This arm lets a servo pull two links at once, one on each side of its shaft, to close a gripper.

Measure from the shaft's end, forward positive. The spline has 25 teeth, 5.9 mm over the tips and 5.4 mm at the roots, 3.8 mm long, with an M3 thread inside; the servo's collar begins at -3.8 mm. The links' pins lie 17 mm from the axis, opposite each other. Each link is 3 mm thick with a 4.2 mm eye, its back at 4.4 to 4.6 mm; a 2 x 8 mm tapping screw with a 5 mm washer head holds it on its pin. The links cross over the shaft as the gripper shuts, so everything at the centre stays below them, fixing screw included (head 5.6 x 2.4 mm). At the shut end, a finger's edge comes 2.8 mm from one pin's axis.

Stall torque is 1.5 N m, shared by both links; the swing is 103 degrees. Near its ends a stalled link also loads the arm lengthwise with 75 N. 20,000 a year, indoors.

The spline decides the material. At stall, 1.5 N m at 2.8 mm radius is about 530 N on some 16 mm² of tooth flank: 34 MPa if all teeth share it. That is too close to yield for ABS, so the horn is moulded in 30% glass-filled nylon, in a two-plate tool.

The socket is 3.3 mm deep and stops 0.5 mm short of the servo's collar. The M3 screw sits in a recess on a 1.2 mm floor, so its head ends at 3.6 mm and the hub at 3.8 mm, under the links' 4.4 mm.

The arms are 2.8 mm thick and taper from 9.4 mm wide at the axis to 4.6 mm at the pins. A stalled link's 75 N, 4.4 mm in front of the arm's middle, alone bends it to 75 x 4.4 / 6.3 = 52 MPa at the outer 1.6 mm hole, which also rules out ABS. The 4.6 mm bosses pass the finger's edge with 0.5 mm to spare. Each carries a 4 mm journal for its link.

CAD program (FreeCAD, mm):

```python
"""Horn."""

import math

import FreeCAD as App
import Part
from FreeCAD import Vector

CRANK = 17
PLATE_T = 3
SEAT_H = 5  # the servo's ears bear on seats this high, behind the base's plate
SLIDER_LEVEL = 10.5  # the fingers' front face; levels run forward from the middle of the base's plate
LINK_T = 3
LINK_END_PLAY = 0.2  # under the screw's head
SEAT_LEVEL = SLIDER_LEVEL + 0.3  # pads on fingers and horn hold the links clear of that face
JOURNAL_D = 4  # moulded on finger and horn
JOURNAL_L = LINK_T + LINK_END_PLAY
JOURNAL_ROOT_R = 0.25
BOSS_D = 4.6
BOSS_H = 5
HORN_PAD_L = 2.5  # inward from the journal
PILOT_D = 1.6  # the screw runs through the journal and 2.4 diameters into the plastic
LEAD_IN = 0.3  # at the socket, the journals and their pilot holes
SERVO_UP = 10
SERVO_EAR_T = 2.5
SERVO_COLLAR_H = 1.6
SPLINE_D = 5.9  # 25T servo spline
SPLINE_ROOT = 5.4
SPLINE_TEETH = 25
SPLINE_H = 3.8
SPLINE_TOP = SERVO_UP + SERVO_COLLAR_H + SPLINE_H
HUB_D = 9
HUB_TOP = 3.8
SOCKET_DEPTH = 3.3
SOCKET_PLAY = 0.04
HUB_FLOOR = 1.2
HUB_HOLE = 3.2
HUB_RECESS = 6
HORN_DISC = 11.6
ARM_ROOT_W = 9.4
ARM_BLEND = 1.5
ARM_TOP = 3
ARM_T = 2.8
ARM_HOLE = 1.6
ARM_HOLES_AT = (7.5, 10.5)
HORN_DRAFT = 1
HORN_EDGE = 0.3
HORN_ROOT_R = 0.45
EAR_LEVEL = -(PLATE_T / 2 + SEAT_H + SERVO_EAR_T)
HORN_LEVEL = EAR_LEVEL + SPLINE_TOP


def journal():
    """A link turns on it; it stands on z = 0."""
    radius = JOURNAL_D / 2
    foot = Vector(radius + JOURNAL_ROOT_R, 0, 0)
    neck = Vector(radius, 0, JOURNAL_ROOT_R)
    bend = JOURNAL_ROOT_R * (1 - math.sqrt(0.5))
    root = Part.Arc(foot, Vector(radius + bend, 0, bend), neck).toShape()
    outline = Part.makePolygon([neck, Vector(radius, 0, JOURNAL_L - LEAD_IN), Vector(radius - LEAD_IN, 0, JOURNAL_L),
                                Vector(0, 0, JOURNAL_L), Vector(0, 0, 0), foot])
    profile = Part.Face(Part.Wire([root] + outline.Edges))
    return profile.revolve(Vector(0, 0, 0), Vector(0, 0, 1), 360)


def pivot_hole():
    """Pilot for a pivot's screw, through journal and boss."""
    pilot = PILOT_D / 2
    hole = Part.makeCylinder(pilot, BOSS_H + JOURNAL_L - LEAD_IN, Vector(0, 0, -BOSS_H))
    return hole.fuse(Part.makeCone(pilot, pilot + LEAD_IN, LEAD_IN, Vector(0, 0, JOURNAL_L - LEAD_IN)))


def spline_outline(play=0):
    """The 25T servo spline; play widens it for the socket."""
    radii = (SPLINE_D / 2 + play, SPLINE_ROOT / 2 + play)
    points = []
    for k in range(2 * SPLINE_TEETH):
        angle = math.pi * k / SPLINE_TEETH
        points.append(Vector(radii[k % 2] * math.cos(angle), radii[k % 2] * math.sin(angle), 0))
    return Part.Face(Part.makePolygon(points + points[:1]))


seat, underside = SEAT_LEVEL - HORN_LEVEL, ARM_TOP - ARM_T

# Two tapered arms on a disc
corners = [(0, ARM_ROOT_W / 2), (-CRANK, BOSS_D / 2), (-CRANK, -BOSS_D / 2), (0, -ARM_ROOT_W / 2),
           (CRANK, -BOSS_D / 2), (CRANK, BOSS_D / 2), (0, ARM_ROOT_W / 2)]
arms = Part.Face(Part.makePolygon([Vector(x, y, underside) for x, y in corners])).extrude(Vector(0, 0, ARM_T))
horn = arms.fuse(Part.makeCylinder(HORN_DISC / 2, ARM_T, Vector(0, 0, underside))).removeSplitter()
blends = [e for e in horn.Edges
          if abs(e.CenterOfMass.z - (underside + ARM_T / 2)) < 0.01
          and abs(e.CenterOfMass.x) < HORN_DISC / 2 and abs(e.CenterOfMass.y) > ARM_HOLE]
horn = horn.makeFillet(ARM_BLEND, blends)
horn = horn.cut([Part.makeCylinder(ARM_HOLE / 2, ARM_T, Vector(way * r, 0, underside))
                 for r in ARM_HOLES_AT for way in (1, -1)])

# Hub, with a rounded ring round the screw's recess
hub_drop = underside + SOCKET_DEPTH
hub_end_r = HUB_D / 2 - hub_drop * math.tan(math.radians(HORN_DRAFT))
horn = horn.multiFuse([
    Part.makeCone(hub_end_r, HUB_D / 2, hub_drop, Vector(0, 0, -SOCKET_DEPTH)),
    Part.makeCylinder(HUB_D / 2, HUB_TOP - underside, Vector(0, 0, underside)),
]).removeSplitter()
horn = horn.cut(Part.makeCylinder(HUB_RECESS / 2, HUB_TOP - HUB_FLOOR + 1, Vector(0, 0, HUB_FLOOR)))
horn = horn.cut(Part.makeCylinder(HUB_HOLE / 2, HUB_TOP + SOCKET_DEPTH + 2, Vector(0, 0, -SOCKET_DEPTH - 1)))
horn = horn.makeFillet(HORN_EDGE, [e for e in horn.Edges if abs(e.CenterOfMass.z - HUB_TOP) < 0.01])
roots = [e for e in horn.Edges
         if isinstance(e.Curve, Part.Circle) and abs(e.Curve.Radius - HUB_D / 2) < 0.01
         and underside - 0.01 < e.CenterOfMass.z < ARM_TOP + 0.01]
horn = horn.makeFillet(HORN_ROOT_R, roots)

# Spline socket with its lead-in
horn = horn.cut(spline_outline(SOCKET_PLAY).extrude(Vector(0, 0, -SOCKET_DEPTH)))
horn = horn.cut(Part.makeCone(SPLINE_D / 2 + LEAD_IN, SPLINE_D / 2 - LEAD_IN, 2 * LEAD_IN, Vector(0, 0, -SOCKET_DEPTH)))

# Crank bosses, with the links' pads and journals
for way in (1, -1):
    pad_end = way * (CRANK - HORN_PAD_L)
    pivot = Vector(way * CRANK, 0, seat)
    horn = horn.multiFuse([
        Part.makeBox(HORN_PAD_L, JOURNAL_D, seat - ARM_TOP, Vector(min(pad_end, pivot.x), -JOURNAL_D / 2, ARM_TOP)),
        Part.makeCylinder(JOURNAL_D / 2, seat - ARM_TOP, Vector(pad_end, 0, ARM_TOP)),
        Part.makeCylinder(BOSS_D / 2, BOSS_H, Vector(pivot.x, 0, seat - BOSS_H)),
        journal().translated(pivot),
    ]).removeSplitter()
    horn = horn.cut(pivot_hole().translated(pivot))

result = horn.removeSplitter()
Part.show(result)
```
